Inside an analyser, clean argon at 2.4 bar has to be shared among three lines. We need 150 of these distributors a year.

- The gas arrives from the left through a filter with a 1/4-28 thread and a soft nose, 5 mm across, which seals on the floor of its port.
- Each of the three lines begins with a flow restrictor in a 1/4-28 flat-bottom fitting, its head 8 mm across. Two lines leave upward and one to the right.
- The filter's axis is 10 mm above the shelf on which the part stands.
- The shelf has two M4 threads, 30 mm apart, in a line 9 mm behind the filter's axis. The screws are 30 mm long and go in from above; sheet and nut need at least 3.5 mm of them.
- In front of the filter's axis 15 mm is free.
- Dry gas, room temperature. Leaks waste argon and upset the reading.

Each joint is a chance to leak, so the branches are drilled in one block instead of built from tees. Aluminium is ample for dry argon at 2.4 bar. It is milled and left bare, which keeps the sealing floors as cut.

The block is 40 x 23 x 22 mm. A gallery runs in from the left, 10 mm above the shelf, and the right-hand port's bore meets it end to end. Two 1.6 mm bores drop into it from the top ports. No cross hole has to be plugged.

The gallery is only 2.4 mm wide, so a ring of flat floor is left in the inlet port for the filter's nose to seal on. The ports are 7 mm deep. The top ones are 12 mm apart, which leaves 4 mm between the fittings' heads.

The two 4.5 mm screw holes stand 9 mm behind the gallery, clear of every port. With 22 mm of height, a 30 mm screw has 8 mm left for sheet and nut.

The part in build123d (millimetres):

```python
"""Manifold."""

from build123d import *

RIGHT, LEFT = Vector(1, 0, 0), Vector(-1, 0, 0)
UP = Vector(0, 0, 1)
CUT = Mode.SUBTRACT
CLEAR = {2.5: 2.9, 3: 3.4, 4: 4.5, 5: 5.5}
PORT_D = 6.35
PORT_CORE = 5.5
PORT_DEPTH = 7
PORT_WAY = 1.6
MANIFOLD_HALF = 20
MANIFOLD_PORTS = (-7, 5)
MANIFOLD_H = 22
GALLERY = (2.4, 26)


def at(point, way=UP):
    """A place on a face, its z pointing out of the face."""
    return Plane(origin=point, x_dir=(0, 1, 0) if abs(way.X) > 0.5 else (1, 0, 0), z_dir=way).location


def grid(xs, ys, zs, way=UP):
    xs, ys, zs = (v if isinstance(v, (tuple, list)) else (v,) for v in (xs, ys, zs))
    return [at((x, y, z), way) for x in xs for y in ys for z in zs]


def both(size, middle=0):
    return (middle - size, middle + size)


MANIFOLD_SCREWS = grid(both(MANIFOLD_HALF - 5), 9, MANIFOLD_H)
MANIFOLD_OUTLETS = grid(MANIFOLD_PORTS, 0, MANIFOLD_H) + [at((MANIFOLD_HALF, 0, 10), RIGHT)]  # carrier, purge and firing gas
MANIFOLD_INLET = at((-MANIFOLD_HALF, 0, 10), LEFT)


def block(x, y, z, mode=Mode.ADD, r=0, along=Axis.Z):
    """A box between limits, its edges along one axis rounded by r."""
    x, y, z = (sorted(v) for v in (x, y, z))
    solid = Solid.make_box(x[1] - x[0], y[1] - y[0], z[1] - z[0], Plane((x[0], y[0], z[0])))
    add(solid.fillet(r, solid.edges().filter_by(along)) if r else solid, mode=mode)


def bore(places, d, depth):
    with Locations(*places):
        Cylinder(d / 2, depth, align=(Align.CENTER, Align.CENTER, Align.MAX), mode=CUT)


def fluid_ports(places, reach, way=PORT_WAY):
    bore(places, PORT_D, PORT_DEPTH - 1.5)
    bore(places, PORT_CORE, PORT_DEPTH)
    bore(places, way, reach)


with BuildPart() as manifold:
    block(both(MANIFOLD_HALF), (-8, 15), (0, MANIFOLD_H), r=2)
    fluid_ports(MANIFOLD_OUTLETS[:2], MANIFOLD_H - 10)
    fluid_ports(MANIFOLD_OUTLETS[2:], 2 * MANIFOLD_HALF - GALLERY[1])
    bore([MANIFOLD_INLET], PORT_D, PORT_DEPTH - 1.5)
    bore([MANIFOLD_INLET], PORT_CORE, PORT_DEPTH)
    bore([MANIFOLD_INLET], *GALLERY)  # narrow, so that the filter's nose seals on the port's floor
    bore(MANIFOLD_SCREWS, CLEAR[4], MANIFOLD_H)

result = manifold.part
```
